- The barrel of an inclined screw conveyor for food, sloping at 42°. Datum: its foot, z upward along the axis.
- Inside: a 100 mm screw that ends at z = 2,304 and may sag and bow by 3 mm.
- Foot: a plug fills the bore up to z = 19. Its O-ring seals in a bore of 109 to 111 mm.
- Top side: the inlet throat, an oblong 110 wide and 186 long inside, centred at z = 110.
- Underside: a discharge branch, 110 mm bore, at z = 2,308; and a clean-out that must drain the foot.
- Top end: a 25 mm long clamp ferrule for 114 mm pipe, with its face at z = 2,410.
- Held at the foot and by a hanger at z = 500. Beyond that it carries itself, the screw (3.3 kg/m), a full charge at 0.9 kg per litre, and 5 kg at the end.
- 300 a year.

Ferrule and O-ring both suit a stock tube of 114 x 2 mm in polished 304. Its 110 mm bore leaves 5 mm round the screw, enough for 3 mm of sag and bow. It is sawn to 2,385 mm, so that the ferrule's face comes to 2,410.

Full of product, the overhang puts about 285 N m on the tube at the hanger. With a section modulus of 19,400 mm³ that is 15 MPa.

Three openings are milled with the tube held in V-blocks:

- The inlet is 106 wide and 182 long, just inside the throat. The throat's welded walls stiffen the tube there.
- The clean-out underneath is 44 x 100 mm with 10 mm corners. Both begin at z = 19, level with the plug's face, so only the thin gap round the plug lies below the drain.
- The outlet is a 106 mm hole at z = 2,308. The screw ends 4 mm short of its middle, so product drops out before it can pack against the end. Through an open branch a hand can reach the running screw: the branch is 110 mm wide and its mouth, along the inside of its bend, only about 110 mm from the flight, where ISO 13857 asks for 850 mm. So the branch's designer is asked for a fixed grid across the mouth, with openings of at most 30 mm square, and for 40 mm more length. That puts the grid about 150 mm from the flight, and such openings need 120 mm. The tube's outlet stays the same, but the screw must not run until the branch has its grid.

CAD program (CadQuery, mm):

```python
"""Tube."""

import cadquery as cq

TUBE_D, TUBE_WALL, TUBE_L = 114, 2, 2385
BORE_R = TUBE_D / 2 - TUBE_WALL
THROAT_Z, THROAT_RUN = 110, 76
WINDOW_D = 106                                  # inlet and outlet openings
SPOUT_Z = 2308
FLOOR_Z = THROAT_Z - (THROAT_RUN + WINDOW_D) / 2  # inlet and clean-out begin at the plug's face, so that the foot drains
PORT_L, PORT_W, PORT_R = 100, 44, 10            # clean-out opening
PORT_Z = FLOOR_Z + PORT_L / 2

throat = (
    cq.Workplane("YZ", origin=(0, 0, THROAT_Z))
    .slot2D(THROAT_RUN + WINDOW_D, WINDOW_D, 90)
    .extrude(TUBE_D)
)
spout = (
    cq.Workplane("YZ", origin=(0, 0, SPOUT_Z))
    .circle(WINDOW_D / 2)
    .extrude(-TUBE_D)
)
port = (
    cq.Workplane("YZ", origin=(0, 0, PORT_Z))
    .rect(PORT_W, PORT_L)
    .extrude(-TUBE_D)
    .edges("|X")
    .fillet(PORT_R)
)

tube = (
    cq.Workplane("XY")
    .circle(TUBE_D / 2)
    .circle(BORE_R)
    .extrude(TUBE_L)
    .cut(throat)
    .cut(spout)
    .cut(port)
)

result = tube
```
